Two plastic mixing bowls are pushed on to seals on an upright panel, and this part keeps them from creeping off and closes their tops, so that an extractor behind the panel can draw the steam away. Measured from the panel's face and the plane of the rims, each rim is 110 mm across and centred 58 out, the bowls stand 160 apart, and two M4 studs midway between them lie 50 and 80 below the rims. Powder falls from spouts that end 5 above the rims, 41 out and 16 to each side of each bowl's centre; staff remove the part daily without tools and wash it, and 300 are needed a year.

One bent sheet can be lid and retainer together. The top lies 0.3 mm above the rims and is 276 mm wide, which covers both bowls. At the front a lip turns down 14 mm, half a millimetre ahead of the rims, so a bowl can't creep further than that off its seal.

A 64 mm hole over each bowl, centred 48 out, lets the powder through. The extractor pulls air down the same hole, past the spouts, which keeps steam from caking them.

The sheet is 1.2 mm, so its upper face stays 3.5 mm below the spouts.

At the back a tab 40 mm wide bends down between the bowls, where the rims leave 50. Its two holes go over the studs, and knurled nuts hold it by hand.

304 stands steam and daily washing without paint that could chip into a drink. Laser-cutting and folding need no tool of its own at 300 a year. Wet hands hold it every day, and square corners and raw laser-cut edges in 1.2 mm sheet could cut them. So the outer corners of top, lip and tab have a radius of 3 mm, and all cut edges, the mouths' too, are brushed round by 0.3 mm on both faces while the blank is still flat.

The model, in OpenSCAD:

```openscad
/*
Steam cover, where it sits in the kiosk: x runs right, y back from the kiosk's front and z up from the floor.

The panel's face is at y = 205, the plane of the rims at z = 1280, and the studs midway between the bowls at x = -156.
*/

$fn = 96;
eps = 0.01;

SKIN = 1.2;
CLEARANCE_4 = 4.5;
APRON = 205;
MIXER_X = -156;
CANISTER_PITCH = 80;
MIXER_XS = [MIXER_X - CANISTER_PITCH, MIXER_X + CANISTER_PITCH];
MIXER_Z = 1170;
FUNNEL_Y = -58;
FUNNEL_D = 110;
FUNNEL_H = 110;
COVER_STUDS = [for (z = [30, 60]) [MIXER_X, MIXER_Z + z]];
COVER_MOUTH = [157, 64];  // y, diameter

top = MIXER_Z + FUNNEL_H + 0.3 + SKIN;
lip = APRON + FUNNEL_Y - FUNNEL_D / 2 - 0.5 - SKIN;
half = CANISTER_PITCH + FUNNEL_D / 2 + 3;
lip_end = top - 14;
tab_end = COVER_STUDS[0][1] - 10;
tab_width = 40;
corner_r = 3;

function arc(c, r, from, to, n = 24) =
    [for (k = [0 : n]) let (a = from + (to - from) * k / n) c + r * [cos(a), sin(a)]];

// Bent sheet in profile: the outer corner at the origin, one leg along +x and one down, with the inside radius t.
module fold(along, down, t = SKIN) {
    c = [2 * t, -2 * t];
    polygon(concat(
        [[along, 0]],
        arc(c, 2 * t, 90, 180),
        [[0, -down], [t, -down]],
        arc(c, t, 180, 90),
        [[along, -t]]
    ));
}

// A profile in (y, z), extruded along x and centred on the studs.
module across_x(width) {
    translate([MIXER_X - width / 2, 0, 0])
        rotate([90, 0, 90])
            linear_extrude(width)
                children();
}

// Cutter that rounds a sheet's corner at the origin, the sheet lying towards +x and +y.
module corner_cut(r = corner_r) {
    translate([0, 0, -eps])
        linear_extrude(SKIN + 2 * eps)
            difference() {
                translate([-eps, -eps]) square(r + eps);
                translate([r, r]) circle(r);
            }
}

// the extractor draws air down past the spouts through its mouths; its lip holds the bowls on their seats
difference() {
    union() {
        across_x(2 * half)
            translate([lip, top])
                fold(APRON - 2 * SKIN - lip, top - lip_end);
        across_x(tab_width)
            translate([APRON, top])
                mirror([1, 0])
                    fold(20, top - tab_end);
    }

    // wet hands hold it daily: the outer corners of top, lip and tab are round, and all cut edges are brushed round by 0.3 before it is folded
    translate([MIXER_X, 0, 0])
        for (side = [0, 1])
            mirror([side, 0, 0]) {
                translate([-half, APRON - 2 * SKIN, top - SKIN])
                    mirror([0, 1, 0])
                        corner_cut();
                translate([-half, lip + SKIN, lip_end])
                    rotate([90, 0, 0])
                        corner_cut();
                translate([-tab_width / 2, APRON, tab_end])
                    rotate([90, 0, 0])
                        corner_cut();
            }

    for (x = MIXER_XS)
        translate([x, COVER_MOUTH[0], top - SKIN - eps])
            cylinder(d = COVER_MOUTH[1], h = SKIN + 2 * eps);

    for (p = COVER_STUDS)
        translate([p[0], APRON + eps, p[1]])
            rotate([90, 0, 0])
                cylinder(d = CLEARANCE_4, h = SKIN + 2 * eps);
}
```
